Short lengths of cut paper and plastic tape must fall from a cutter into a bin without scattering. Measure from the front of a vertical steel plate, its centre line and the floor. The tapes drop close to the plate at 665 mm height, spread over 282 mm either side of centre. A guard flap hangs 108.5 mm in front of the plate, down to 651 mm. The bin's rim is 162 mm high and 205 mm either side of centre, it starts 20 mm in front of the plate, and its wall is 3 mm. The bin may stand 5 mm higher or 2.5 mm to a side. The plate closes the back up to 618 mm; above it the cutter's moving blade and its holder come through. A sloping sheet on the plate leads the scraps out over the bin, and ends 46 mm in front of the plate. Scraps weigh next to nothing, but they are dusty and cling. Production takes 1,200 pieces a year.

The plate already makes the back wall up to 618 mm, and the 45 mm above it must stay open for the cutter, so the duct needs only a front and two sides. One laser-cut blank of 1.21 mm DC01 with two bends gives all three, and it can be welded to the plate.

At the top, 663 mm high, it is 570 mm wide outside. The inside half width is about 283.8 mm, just outside the last tape. It is 105 mm deep, so its front passes 3.5 mm behind the guard flap and laps it by 12 mm in height.

It narrows to 350 mm at its lower end, 180 mm high. That is well inside the bin's rim, even with the bin 2.5 mm off centre, and 13 mm above it with the bin at its highest. The sides lean only 13° from upright, so scraps slide rather than settle.

Top and bottom are open. The bends have an inside radius equal to the sheet's thickness.

The model, in build123d:

```python
"""Waste duct. Leads the cut tape from the cutter into the cart's bin."""

import math
from build123d import *

FRONT = Vector(0, -1, 0)
CUT = Mode.SUBTRACT


def polygon(points, r=0.0, plane=Plane.XY):
    with BuildSketch(plane) as sketch:
        corners = list(points)
        turning = sum(a[0] * b[1] - a[1] * b[0] for a, b in zip(corners, corners[1:] + corners[:1]))
        Polygon(*(corners if turning > 0 else corners[::-1]), align=None)
        if r:
            fillet(sketch.vertices(), r)
    return sketch.sketch


DUCT_T, DUCT = 1.21, (180, 663, 175, 285, 105)  # bottom, top, half widths there, depth


def duct_section(inset):
    low, high, narrow, wide, _ = DUCT
    side = inset * math.hypot(1, (wide - narrow) / (high - low))
    return polygon([(side - narrow, low), (narrow - side, low), (wide - side, high), (side - wide, high)], plane=Plane.XZ)


with BuildPart() as duct:
    for inset, mode in ((0, Mode.ADD), (DUCT_T, CUT)):
        with BuildPart(mode=mode) as room:
            extrude(duct_section(inset), DUCT[4] - inset, dir=FRONT)
            fillet([e for e in room.faces().sort_by(Axis.Y)[0].edges() if abs(e.center().X) > 1], 2 * DUCT_T - inset)

result = duct.part
```
